Wires run along the axis of a robot joint, through a hollow motor shaft that turns at up to 2,525 rpm. They need a guard that turns slowly with the joint's output and also drives its position sensor. 3,000 a year. Lengths start at the output's outer face.

- Output: a 17 mm hole, 7 mm deep. The part must stay fixed in it.
- Motor shaft: 19 mm bore, from 7.5 to 119.3 mm. It must not be touched.
- Bearing: 17 mm bore, from 120 to 124 mm. The part must be free to slide in it lengthwise.
- Sensor ring: 17 mm bore, from 124.5 to 130.5 mm, held by a set screw, and it must run true.
- Eight loose wires twist inside by a turn either way. Leave 11 mm clear inside a rubber edge guard about 1 mm thick at each end.
- Grease may be present; -10 to 50 °C.

Only the ends need exact sizes, so I start from drawn 304 stainless tube, 18 mm outside and 14 mm inside, and turn just those. It needs no coating that could flake into the wires, and its smooth bore is kind to them.

The tube is 131 mm long. The 18 mm body leaves 0.5 mm a side to the motor shaft. A 17 mm tube would clear more, but would have no step to stop it in the output.

The first 7 mm are turned to 17.02 mm and pressed into the output. The step behind them stops the tube at the right depth. From 118.5 mm on it is 16.99 mm across, for the bearing and the sensor ring. That lets the tube slide when parts warm up, and keeps the ring's play to about 0.01 mm. Both turned ends keep a 1.5 mm wall, enough to take the set screw's point.

CAD program (FreeCAD, mm):

```python
"""Large cable tube. Turns with the output: it shields the wires from the motor shaft, and carries the absolute encoder's ring next to a bearing in which it floats.
The output's outer face, from which the brief's lengths start, lies at z = -76.5; they run along +z."""

import FreeCAD as App
import Part
from FreeCAD import Vector

RING_SLIP = 0.01  # g5, under the encoder rings
TUBE_PRESS = 0.02
EDGE = 0.3
SEAM_GAP = 0.5
PLATE_PILOT = 2
RUNNING_GAP = 0.75  # on both sides of the motor encoder's ring; the lengths that set it take 0.45 at most
SET_GAP = 0.5  # under the output encoder's ring, which is set on a feeler gauge
ENCODER_HEIGHT = 6
TUBE_STEP = 1


class LARGE:
    """A joint module. Its z is the joint's axis, with the cap up; the side branch leaves the origin along +x."""

    front = 63  # origin to the turning seam
    neck = 13  # depth of the sleeve that takes the output flange
    sunk = 2  # the circular spline's face, below the sleeve's end
    gear_length = 22
    spline_length = 12
    bearing_plate = 5
    brake_plate = 7.5
    stack = 23
    end_turns = 6
    tip_seal = (22, 28, 4)  # shaft, outside, width
    tube = (18, 14)  # outside, bore
    tube_bearing = (17, 23, 4, 19.2)  # bore, outside, width, outside of the inner ring
    brake_length = 16

    z_sleeve = -front - SEAM_GAP
    z_flange = z_sleeve - neck
    z_spline = z_sleeve - sunk
    z_gear = z_spline + spline_length
    z_hat = z_gear + gear_length
    z_shoulder = z_hat + bearing_plate
    z_stack = z_shoulder + 1 + end_turns
    z_rear_bearing = z_stack + stack + end_turns + 1
    z_deck = z_rear_bearing + PLATE_PILOT
    z_brake = z_deck + brake_plate
    z_encoders = z_brake + brake_length + RUNNING_GAP + ENCODER_HEIGHT
    z_tube_bearing = z_encoders + RUNNING_GAP
    z_carrier = z_tube_bearing + tube_bearing[2]
    z_tube_end = z_carrier + SET_GAP + ENCODER_HEIGHT + 0.5


size = LARGE

r, bore = size.tube[0] / 2, size.tube[1] / 2
foot, seat = r - (TUBE_STEP - TUBE_PRESS) / 2, r - (TUBE_STEP + RING_SLIP) / 2
front, rear = size.z_spline - size.tip_seal[2], size.z_tube_bearing - 1.5
section = Part.makePolygon([
    Vector(bore, 0, size.z_flange),
    Vector(foot - EDGE, 0, size.z_flange),
    Vector(foot, 0, size.z_flange + EDGE),
    Vector(foot, 0, front),
    Vector(r, 0, front),
    Vector(r, 0, rear),
    Vector(seat, 0, rear),
    Vector(seat, 0, size.z_tube_end - EDGE),
    Vector(seat - EDGE, 0, size.z_tube_end),
    Vector(bore, 0, size.z_tube_end),
    Vector(bore, 0, size.z_flange),
])
tube = Part.Face(section).revolve(Vector(0, 0, 0), Vector(0, 0, 1), 360)

result = tube
Part.show(result)
```
